- Carries the moving end of a drag chain behind a robot's travelling head.
- Datum: midway between two M3 threads in the head's floor, 12 mm apart across the head; x to the right.
- The part leaves the head by a slot in the rear panel, 12 mm behind the threads, 25 mm wide, centred on them and 3.5 mm high from the floor.
- Chain end: 19 mm wide, 14 mm high. Its rear side lies 54.5 mm behind the threads and takes two M3 countersunk screws from the front, at x 18 and 26, 40 mm below the floor's top.
- At the left end of travel an air filter stands level with the chain, its right side at x -23.5. Keep anything at that level 25 mm or more from it, for fingers.
- Load: 5 N from the chain; 50 N up or down if a hand catches the rear end.
- Workshop air. Yearly need: 300.

The chain hangs below and behind the head's floor, so the part runs back over it and turns down behind it. That is one flat blank with one fold.

Straight back from the threads, a 24 mm wide arm would hang 11.5 mm from the filter. The blank therefore jogs 24 mm to the right after leaving the head. Its hanging leg then stays 35.5 mm from the filter, and both of the chain's screws fall within its width.

A hand that lifts the rear end decides the thickness. 50 N at 57.5 mm gives 2.9 N m at the screws. Between the two 3.4 mm holes and the edges, 17.2 mm of width is left. In 3 mm plate the stress is 2,900 / 25.8 = 112 MPa, about half the yield of S235. A 1.5 mm plate would see about 450 MPa and bend. 3 mm also passes the 3.5 mm slot.

Clinch nuts behind the leg take the chain's screws. The part is laser cut, tumbled and zinc plated.

The model, in CadQuery:

```python
"""Chain bracket. y = 0 lies on the head's floor, y points up and z forward; the brief's datum is at x = 12, z = -74."""

import math
import cadquery as cq

PLATE = 3
CLEAR = {3: 3.4, 4: 4.5, 5: 5.5, 6: 6.6}  # ISO 273 medium
CLINCH_HOLE = 4.2  # for M3 clinch nuts and standoffs
CHAIN_Y = 322
CHAIN_W = 19
CHAIN_R = 28
CHAIN_LOW = -28
CHAIN_MOVING_X = 36
Z_BED_Y = 203
FLOOR_SIDE_SCREW = (64, -75)
HEAD_FLOOR_T = 8
BRACKET_SCREWS = (6, 18)
BRACKET_X = 12
BRACKET_SCREW_Z = -74
BRACKET_W = 24
BRACKET_JOG = (-89, -111)


def shifted(points, x, y):
    return [(u + x, v + y) for u, v in points]


CHAIN_SCREWS = (-6, 2)
HEAD_FLOOR_TOP = FLOOR_SIDE_SCREW[0] + HEAD_FLOOR_T / 2

rear, chain = Z_BED_Y - CHAIN_Y - CHAIN_W / 2 - PLATE, CHAIN_LOW + 2 * CHAIN_R - HEAD_FLOOR_TOP
spine = [(BRACKET_X, BRACKET_SCREW_Z + 6), (BRACKET_X, BRACKET_JOG[0]), (CHAIN_MOVING_X, BRACKET_JOG[1]), (CHAIN_MOVING_X, rear + 2 * PLATE)]

# jogged plate on the head's floor
plate = (
    cq.Workplane("XZ", origin=(0, PLATE, 0))
    .polyline(shifted(spine, -BRACKET_W / 2, 0) + shifted(spine[::-1], BRACKET_W / 2, 0))
    .close()
    .extrude(PLATE)
    .edges("|Y")
    .edges(cq.selectors.BoxSelector((-1, -1, BRACKET_JOG[1] - 1), (CHAIN_MOVING_X + BRACKET_W, PLATE + 1, BRACKET_JOG[0] + 1)))
    .fillet(4)
    .pushPoints([(x, BRACKET_SCREW_Z) for x in BRACKET_SCREWS])
    .circle(CLEAR[3] / 2)
    .cutBlind(PLATE)
)

# bend and chain flange, drawn from the side
bend_y, bend_z = -PLATE, rear + 2 * PLATE
diagonal = math.sqrt(0.5)
flange = (
    cq.Workplane("YZ", origin=(CHAIN_MOVING_X - BRACKET_W / 2, 0, 0))
    .moveTo(PLATE, bend_z)
    .threePointArc((bend_y + 2 * PLATE * diagonal, bend_z - 2 * PLATE * diagonal), (bend_y, rear))
    .lineTo(chain - 7, rear)
    .lineTo(chain - 7, rear + PLATE)
    .lineTo(bend_y, rear + PLATE)
    .threePointArc((bend_y + PLATE * diagonal, bend_z - PLATE * diagonal), (0, bend_z))
    .close()
    .extrude(BRACKET_W)
)
chain_holes = (
    cq.Workplane("XY", origin=(0, 0, rear))
    .pushPoints([(CHAIN_MOVING_X + x, chain) for x in CHAIN_SCREWS])
    .circle(CLINCH_HOLE / 2)
    .extrude(PLATE)
)

result = plate.union(flange).cut(chain_holes)
```
